Under each end of a light two-wheeled robot, a loose steel ball carries part of the weight and rolls in any direction. This part holds the ball. Heights run downward from the mounting face.

- Ball: 16 mm, its lowest point at 20 mm.
- Mounting plate: 4 mm thick, with a 5 mm hole on the ball's axis and slots 3.4 mm wide for M2.5 screws, 20 mm to each side.
- Load 6.5 N, at up to 0.5 m/s, dry and without grease.
- The ball goes in by hand, stays in when the robot is lifted, and comes out for cleaning.
- The mould has no lifters.
- 10,000 a year.

The ball slides on its holder all the time, so I choose nylon: it runs dry against steel and is tough enough to snap. The seat is a sphere of 8.1 mm radius for the 8 mm ball, with 2 mm of material behind it.

Four fingers, each 4.2 mm wide, reach past the ball's middle. Their barbs stand at 7.45 mm radius, so each bends 0.55 mm as the ball passes. A finger is 3 mm thick and 12.4 mm long to the barb, which gives a strain of 1.5 x 3 x 0.55 / 12.4² = 1.6 %, fine for nylon.

The barbs are undercuts. Openings run through the base below each one, so blades of the core form them without slides.

A 4.8 mm pilot centres the cup in the plate's hole, since the slots alone would let it shift. Ears with 2.8 mm holes take the two screws.

The part in CadQuery (millimetres):

```python
"""Caster cup."""

import math
import cadquery as cq

DRAFT = 1
FINE_DRAFT = 0.6
SLOPE = math.tan(math.radians(DRAFT))
FLANGE_HOLE = 5
BALL_D, CASTER_H = 16, 20  # both balls are 1.5 above the floor when the robot stands level, so that its wheels keep their grip
BALL_Z = CASTER_H - BALL_D / 2
CUP_D, CUP_T, CUP_H, CUP_ROOM_D, CUP_ROOM_H = 25, 3, 6.3, 13, 2
CUP_PILOT_D, CUP_PILOT_H, CUP_PILOT_BORE = FLANGE_HOLE - 0.2, 2, 2.2  # enters the mounting plate's 5 mm hole
CASTER_SCREWS, EAR_D, WAIST_D, WAIST_AT, CASTER_HOLE = 40, 11.5, 13.5, 14, 2.8
FINGER_W, FINGER_H, FINGER_IN, FINGER_OUT, BARB_R, BARB_Z = 4.2, 17, 9, 12, 7.45, 15.4
FINGER_INSIDE = [(FINGER_IN, 0), (BALL_D / 2 + 0.3, BALL_Z + 1), (BARB_R, BARB_Z)]


def finger_sweep(profile):
    """A profile (r, z), turned about the ball's axis and kept where the four fingers stand."""
    fingers = (
        cq.Workplane("XY")
        .rect(2 * CUP_D, FINGER_W)
        .extrude(CASTER_H, taper=FINE_DRAFT)
        .union(cq.Workplane("XY").rect(FINGER_W, 2 * CUP_D).extrude(CASTER_H, taper=FINE_DRAFT))
    )
    ring = cq.Workplane("XZ").placeSketch(profile).revolve(360, (0, 0, 0), (0, 1, 0))
    return fingers.intersect(ring)


def finger_windows():
    """Open under each barb, so that the mould needs no slide."""
    start = (BARB_R - 0.4, 0)
    return finger_sweep(cq.Sketch().polygon([start, *FINGER_INSIDE, start]))


def make_caster_cup():
    foot, tip = (FINGER_OUT, 0), (FINGER_OUT - 1, FINGER_H)
    finger = (
        cq.Sketch()
        .polygon([foot, tip, (BARB_R + 1, FINGER_H), (BARB_R + 0.02, BARB_Z + 0.5), *FINGER_INSIDE[::-1], foot])
        .vertices(cq.selectors.NearestToPointSelector((*tip, 0)))
        .fillet(1.5)
    )
    plate = (
        cq.Sketch()
        .circle(CUP_D / 2)
        .push([(0, -WAIST_AT), (0, WAIST_AT)])
        .circle(WAIST_D / 2)
        .reset()
        .push([(0, -CASTER_SCREWS / 2), (0, CASTER_SCREWS / 2)])
        .circle(EAR_D / 2)
        .reset()
        .clean()
        .vertices()
        .filter(lambda v: 4 < abs(v.Center().x) < WAIST_D / 2)
        .fillet(2.5)
        .reset()
    )
    high = CUP_PILOT_H + CUP_ROOM_H
    pilot_at = cq.Vector(0, 0, -CUP_PILOT_H)
    return (
        cq.Workplane("XY")
        .placeSketch(plate)
        .extrude(CUP_T)
        .faces(">Z")
        .edges()
        .fillet(0.8)
        .union(cq.Workplane(obj=cq.Solid.makeCone(FINGER_OUT - 2.5, BARB_R - 1, CUP_H - CUP_T, cq.Vector(0, 0, CUP_T))))
        .union(finger_sweep(finger))
        .cut(finger_windows())
        .cut(cq.Workplane("XZ", origin=(0, 0, BALL_Z + 0.1)).sphere(BALL_D / 2 + 0.1))
        .cut(cq.Workplane(obj=cq.Solid.makeCone(CUP_ROOM_D / 2 - 0.5, CUP_ROOM_D / 2 - 1.5, CUP_ROOM_H)))  # cored
        .union(
            cq.Workplane(
                obj=cq.Solid.makeCone(
                    CUP_PILOT_D / 2 - CUP_PILOT_H * SLOPE, CUP_PILOT_D / 2 + CUP_ROOM_H * SLOPE, high, pilot_at
                )
            )
        )
        .cut(cq.Workplane(obj=cq.Solid.makeCone(CUP_PILOT_BORE / 2, CUP_PILOT_BORE / 2 - high * SLOPE, high, pilot_at)))
        .faces("<Z")
        .edges(cq.selectors.RadiusNthSelector(-1))
        .chamfer(0.4)
        .pushPoints([(0, -CASTER_SCREWS / 2), (0, CASTER_SCREWS / 2)])
        .circle(CASTER_HOLE / 2)
        .cutThruAll()
    )


result = make_caster_cup()
```
